The hollow girders of an overhead bridge stand in a blast room. Their open ends would fill with grit, so each needs closing for good.

- Girder end: 200 mm wide, 250 mm high, wall 16 mm, outer corner radius 24 mm, sawn square.
- The end carries no load.
- Air heated while the girder is being closed must escape, and condensed water must be able to run out at the bottom.
- A 10 mm lifeline along the runway crosses in front of the end, 40 mm above the girder's lower edge and 30 mm clear of the end face.
- Two girders a bridge, twelve bridges a year: 48 pieces.

A plate welded on the end face closes the girder permanently and needs no fitting inside the tube. It is laser-cut from 6 mm S355, the girder's own steel.

The size, 184 × 234 mm, puts its edge at the middle of the 16 mm wall. It bears on 8 mm of steel all round, and the other 8 mm is a ledge for the fillet weld, so nothing projects beyond the girder's sides. The corners have an 18 mm radius. The 6 mm plate leaves 24 mm to the lifeline.

One 7 mm hole, 105 mm below the centre, vents the girder during welding and drains it afterwards. Its lower edge is 0.5 mm above the girder's inner floor, so only 0.5 mm of water, about half a litre a girder, lies below it. At 100 mm below the centre the edge would be 5.5 mm above the floor and hold back about 5 litres a girder, which misses the need to drain at the bottom. The hole is small, to let in little grit.

The part in FreeCAD (millimetres):

```python
"""Girder cap."""

import FreeCAD as App
import Part
from FreeCAD import Vector

GIRDER_W = 200
GIRDER_H = 250
GIRDER_WALL = 16

w = GIRDER_W - GIRDER_WALL
h = GIRDER_H - GIRDER_WALL
t = 6

plate = Part.makeBox(w, h, t, Vector(-w / 2, -h / 2, 0))
corners = [e for e in plate.Edges if abs(e.BoundBox.ZLength - t) < 0.01]
plate = plate.makeFillet(18, corners)

# the hole drains the girder just above its inner floor
result = plate.cut(Part.makeCylinder(7 / 2, t + 2, Vector(0, -105, -1)))
Part.show(result)
```
